- **Job:** stiffens the nose of an unmanned aircraft's thin plastic body, carries the front end of its equipment tray and holds the airspeed tube.
- **Axes:** x from the centre plane, y aft of the rotor mast, z above the floor.
- **Body skin:** at y −785 its inside is about 128 wide and 113 high, and widens aft. The former is bonded to it.
- **Tray:** 4 thick, underside at z 104, with a front tab 60 wide that ends at y −785. The tray's shoulders stand at y −783.
- **Airspeed tube:** Ø4, along y at x 0, z 142; its hose continues aft.
- **Load:** 85 N downward from the tray at 3 g.
- **Quantity:** two a year. Every gram counts.

The skin tapers and curves both ways here, so a flat plate would touch it only along one edge. I use a 2 mm web with a rim 10 mm deep and 1.2 mm thick that follows the skin and gives a broad glue face. Sintered PA12 makes that shape without a tool.

The web stands between y −785 and y −783, just where the tray's tab ends and its shoulders stop. The slot is 60.2 × 4.2 mm. The tab bears on 60 × 2 mm, so 85 N gives only 0.7 MPa.

Two windows with 6 mm corners lighten the web. They leave an 18 mm post in the middle, which carries a Ø9 boss for the airspeed tube. The boss is 10 mm long and points forward, and its 4.15 mm bore leaves room for glue.

CAD program (FreeCAD, mm):

```python
"""Nose former."""

import math
import FreeCAD as App
import Part
from FreeCAD import Vector

BOND = 0.15
HULL = [
    (-835, 0, 142, 142, 142, 2, 2),
    (-825, 34, 111, 168, 142, 2, 2),
    (-795, 60, 88, 193, 143, 2, 2),
    (-735, 87, 70, 231, 144, 2, 2.1),
    (-640, 117, 52, 283, 147, 2, 2.2),
    (-500, 152, 31, 334, 150, 2, 2.4),
    (-350, 176, 18, 362, 150, 2.1, 2.7),
    (-200, 187, 15, 375, 150, 2.1, 2.9),
    (-60, 191, 24, 382, 150, 2.1, 3.2),
    (20, 192, 46, 384, 150, 2.1, 4),
    (70, 192, 83, 385, 150, 2.1, 4.6),
    (125, 192, 95, 386, 150, 2.1, 5),
    (250, 191, 95, 388, 150, 2.1, 5),
    (400, 179, 95, 392, 152, 2.1, 5),
    (520, 143, 95, 395, 164, 2.4, 4.6),
    (640, 96, 96, 399, 189, 2.6, 3.9),
    (760, 66, 97, 405, 214, 2.9, 3.2),
    (880, 55, 99, 409, 231, 3, 2.9),
    (1000, 45, 111, 402, 246, 3, 2.7),
    (1070, 29, 156, 393, 276, 2.8, 2.6),
    (1112, 11, 255, 386, 320, 2.6, 2.5),
]
NOSE_Y, NOSE_Z = HULL[0][0], HULL[0][2]
HULL_WALL = 1.38
HULL_DRAFT = 3
PITOT_D = 4
NOSE_FORMER_Y = -785
PLY, FORMER_WEB, FORMER_RIM, FORMER_WALL = 4, 2, 10, 1.2
TRAY_Y = NOSE_FORMER_Y + FORMER_WEB
TRAY_Z = 104
TRAY_TAB = 30
TRAY_TOP = TRAY_Z + PLY
Y = Vector(0, 1, 0)
SIDES = (1, -1)  # port, starboard


def span(xs, x):
    """The index of the step of the rising list xs that holds x."""
    return min(max(sum(v <= x for v in xs) - 1, 0), len(xs) - 2)


def smooth(xs, rows, x):
    """The row at x, on curves that pass through the given rows and never overshoot them."""
    k = span(xs, x)

    def rate(i, j):
        return (rows[i + 1][j] - rows[i][j]) / (xs[i + 1] - xs[i])

    def slope(i, j):
        if i in (0, len(xs) - 1):
            return rate(min(i, len(xs) - 2), j)
        p, q, a, b = rate(i - 1, j), rate(i, j), xs[i] - xs[i - 1], xs[i + 1] - xs[i]
        return 3 * (a + b) / ((2 * b + a) / p + (b + 2 * a) / q) if p * q > 0 else 0

    h = xs[k + 1] - xs[k]
    t = (x - xs[k]) / h
    return [(1 + 2 * t) * (1 - t) ** 2 * rows[k][j] + t * (1 - t) ** 2 * h * slope(k, j) + t * t * (3 - 2 * t) * rows[k + 1][j] + t * t * (t - 1) * h * slope(k + 1, j) for j in range(len(rows[k]))]


def evenly(points, count):
    """So many points at even steps along a fine chain of points."""
    run = [0]
    for a, b in zip(points, points[1:]):
        run.append(run[-1] + math.dist(a, b))
    spaced = []
    for k in range(count):
        s = run[-1] * k / (count - 1)
        i = span(run, s)
        t = (s - run[i]) / (run[i + 1] - run[i])
        spaced.append(tuple(a + (b - a) * t for a, b in zip(points[i], points[i + 1])))
    return spaced


def unit(v):
    size = math.hypot(*v)
    return tuple(a / size for a in v)


def fair(points):
    """A spline through points, at even steps of its parameter."""
    points = [Vector(*p) for p in points]
    count = len(points)
    start, end = [(a * -3 + b * 4 - c) * (way / 2) for (a, b, c), way in ((points[:3], 1), (points[:-4:-1], -1))]
    # the tangents at the points that keep the curvature continuous
    tangents, gains = [start], [0]
    for a, b in zip(points, points[2:]):
        gains.append(1 / (4 - gains[-1]))
        tangents.append(((b - a) * 3 - tangents[-1]) * gains[-1])
    tangents.append(end)
    for k in range(count - 2, 0, -1):
        tangents[k] = tangents[k] - tangents[k + 1] * gains[k]
    before = [p - t * (1 / 3) for p, t in zip(points, tangents)]
    after = [p + t * (1 / 3) for p, t in zip(points, tangents)]
    poles = [points[0], after[0], *(b * 2 - a for a, b in zip(after, before[1:-1])), before[-1], points[-1]]
    curve = Part.BSplineCurve()
    curve.buildFromPolesMultsKnots(poles, [4, *[1] * (count - 2), 4], [float(k) for k in range(count)], False, 3)
    return curve.toShape()


def sunk(curve, at, depth):
    """The section curve(at) of a lofted face, moved in by depth along the face's normals."""
    here, before, after = curve(at), curve(at - 0.02), curve(at + 0.02)
    moved = []
    for k, (p, a, b) in enumerate(zip(here, before, after)):
        u = [j - i for i, j in zip(here[max(k - 1, 0)], here[min(k + 1, len(here) - 1)])]
        v = [j - i for i, j in zip(a, b)]
        normal = unit((u[1] * v[2] - u[2] * v[1], u[2] * v[0] - u[0] * v[2], u[0] * v[1] - u[1] * v[0]))
        moved.append(tuple(i + depth * n for i, n in zip(p, normal)))
    return moved


def hull_row(y):
    return smooth([math.sqrt(r[0] - NOSE_Y) for r in HULL], [r[1:] for r in HULL], math.sqrt(y - NOSE_Y))


def hull_curve(y):
    """The port half of the section at y, from keel to crown."""
    half, keel, crown, mid, above, below = hull_row(y)
    fine = []
    for k in range(-120, 121):
        high, n = (crown - mid, above) if k > 0 else (mid - keel, below)
        c, s = math.cos(k * math.pi / 240), math.sin(k * math.pi / 240)
        r = (abs(c) ** n + abs(s) ** n) ** (-1 / n)
        fine.append((half * r * c, y, mid + (high - half * r * c * math.tan(math.radians(HULL_DRAFT))) * r * s))
    return evenly(fine, 37)


def hull_line(y, depth):
    """The port half of the flat section at y, so far under the face."""
    points = sunk(hull_curve, y, depth)
    again = {k: sunk(hull_curve, y + k, depth) for k in (-1, 1)}
    return [tuple(p[i] - (p[1] - y) * (b[i] - a[i]) / (b[1] - a[1]) for i in range(3)) for p, a, b in zip(points, again[-1], again[1])]


def hull_ring(y, depth):
    """The whole section at y, so far under the face."""
    port = hull_line(y, depth)
    port = [(0, y, port[0][2]), *((p[0], y, p[2]) for p in port[1:-1]), (0, y, port[-1][2])]
    return Part.Wire([fair(port), fair([(-x, y, z) for x, y, z in port[::-1]])])


def inside(y0, y1, depth):
    """The fuselage between two stations, so far under its face."""
    count = max(round((y1 - y0) / 22), 2)
    return Part.makeLoft([hull_ring(y0 + (y1 - y0) * k / count, depth) for k in range(count + 1)], True, False, False, 8)


def rod(d, at, way, length):
    return Part.makeCylinder(d / 2, length, Vector(*at), way)


def block(x0, x1, y0, y1, z0, z1):
    return Part.makeBox(x1 - x0, y1 - y0, z1 - z0, Vector(x0, y0, z0))


HULL_IN = HULL_WALL + BOND


def tray_slot(y):
    return block(-TRAY_TAB - 0.1, TRAY_TAB + 0.1, y - 1, y + 20, TRAY_Z - 0.1, TRAY_TOP + 0.1)


def window(points, y, radius=10):
    corners = [Vector(x, y - 1, z) for x, z in points]
    prism = Part.Face(Part.makePolygon([*corners, corners[0]])).extrude(Y * 20)
    return prism.makeFillet(radius, [e for e in prism.Edges if e.BoundBox.YLength > 19])


def windows(points, y, radius=10):
    return [window([(side * x, z) for x, z in points], y, radius) for side in SIDES]


def hollow_former(y):
    """A web with a rim that lies against the shell."""
    room = inside(y - 1, y + FORMER_RIM + 1, HULL_IN + FORMER_WALL)
    room = room.cut(block(-200, 200, y - 2, y + FORMER_WEB, 0, 450))
    return inside(y, y + FORMER_RIM, HULL_IN).cut(room)


y = NOSE_FORMER_Y
former = hollow_former(y)
for opening in windows([(9, 190), (28, 183), (52, 155), (52, 118), (9, 118)], y, 6):
    former = former.cut(opening)
former = former.fuse(rod(PITOT_D + 5, (0, TRAY_Y, NOSE_Z), -Y, FORMER_RIM)).removeSplitter()
former = former.cut(rod(PITOT_D + 0.15, (0, TRAY_Y, NOSE_Z), -Y, FORMER_RIM))
former = former.cut(tray_slot(y))

result = former.removeSplitter()
Part.show(result)
```
